Under the platform of an incubator shaker, a plastic cover is screwed over an opening in the steel chamber floor. We need the soft layer between the cover's rim and the floor. It seals the screw holes and cushions the rim.

Datum is the middle of the opening. The rim reaches 212 mm back, 255 mm forward and 300 mm to each side, with 12 mm corner radii. Its flat underside starts outside a rectangle of 371 × 511 mm (front to back × across). Inside that stands a welded curb, 354 × 494 mm outside with 27 mm corners, and its weld bead runs round the outer foot.

Six 4.2 mm screws pass through, 285 mm to each side, at 197 mm back and at 21.5 and 240 mm forward. There the rim is pulled down to 2 mm above the floor.

Expect 60 °C, 70% ethanol and an occasional spill 8 mm deep, which the curb holds back. Quantity: 400 a year.

Six screws can't squeeze a frame of this size evenly: across the front and the back they stand 570 mm apart. So the gasket seals round the screws against what creeps under the rim, and beds the rim, and the curb keeps the pool out.

It is a one-piece frame cut from 3 mm foam sheet, with no die to pay for. At the screws it is pressed to 2 mm, by a third. The holes are 4.5 mm, and almost 13 mm of foam remains outside them at the sides.

The gasket alone doesn't stop liquid that comes down the screws. Its holes clear the 4.2 mm threads by 0.15 mm all round, and pressed foam gives in its cells rather than sideways, so it doesn't close on them. The rim is 2.7 mm thick, so at the screws its top lies 4.7 mm above the floor, and an 8 mm spill would run in under plain heads and through the floor. The cover's designer is therefore asked to put a stainless washer with a bonded EPDM face under each of the six heads, 15 mm across and no more than 3 mm thick, with its rubber tight on the thread. The 13 mm screws then still reach 5 mm below the top of the floor.

The outside follows the rim, 467 × 600 mm. The window is 380 × 520 mm with 40 mm corners. That leaves about 13 mm to the curb all the way round, corners included, so the foam doesn't ride up on the weld bead. It also keeps the inner edge 4.5 mm outside the line where the rim turns up into the cover. The remaining band is 22 mm wide behind, 40 mm at the sides and 65 mm in front.

The part in FreeCAD (millimetres):

```python
"""Cover gasket."""

import FreeCAD as App
import Part
from FreeCAD import Vector

SIDES = (-1, 1)
CLEAR = {2.9: 3.2, 3: 3.4, 3.5: 4, 4: 4.5, 4.2: 4.5, 4.8: 5.5, 5: 5.5, 6: 6.6, 8: 9, 12: 13.5}  # hole for each screw
WELL_X, WELL_W, WELL_L = -360, 500, 360  # middle of the opening, from the cabinet's front; inside of the cover's dome at its foot
COVER_X = (-572, -105)
COVER_W = 600
COVER_R = 12
SPONGE_T = 3
COVER_HOLES = [Vector(x - WELL_X, s * (COVER_W / 2 - 15), 0) for x in (COVER_X[0] + 15, sum(COVER_X) / 2, COVER_X[1] - 15) for s in SIDES]


def slab(x, y, z, r):
    """A box between two values on each axis, with round corners."""
    box = Part.makeBox(x[1] - x[0], y[1] - y[0], z[1] - z[0], Vector(x[0], y[0], z[0]))
    return box.makeFillet(r, [e for e in box.Edges if e.BoundBox.ZLength > 1])


def about(middle, size):
    return middle - size / 2, middle + size / 2


def holes(points, d, reach=8):
    return [Part.makeCylinder(d / 2, 2 * reach, p - Vector(0, 0, reach)) for p in points]


def window(size, r, reach=8):
    """The tool for an opening with round corners."""
    return slab(about(0, size[0]), about(0, size[1]), (-reach, reach), r)


SPONGE_WINDOW = (WELL_L + 20, WELL_W + 20)
SPONGE_R = 40

sponge = slab([x - WELL_X for x in COVER_X], about(0, COVER_W), (0, SPONGE_T), COVER_R)
sponge = sponge.cut(window(SPONGE_WINDOW, SPONGE_R))
sponge = sponge.cut(holes(COVER_HOLES, CLEAR[4.2]))  # clear of the threads; washers under the screw heads keep spills out

result = sponge
Part.show(result)
```
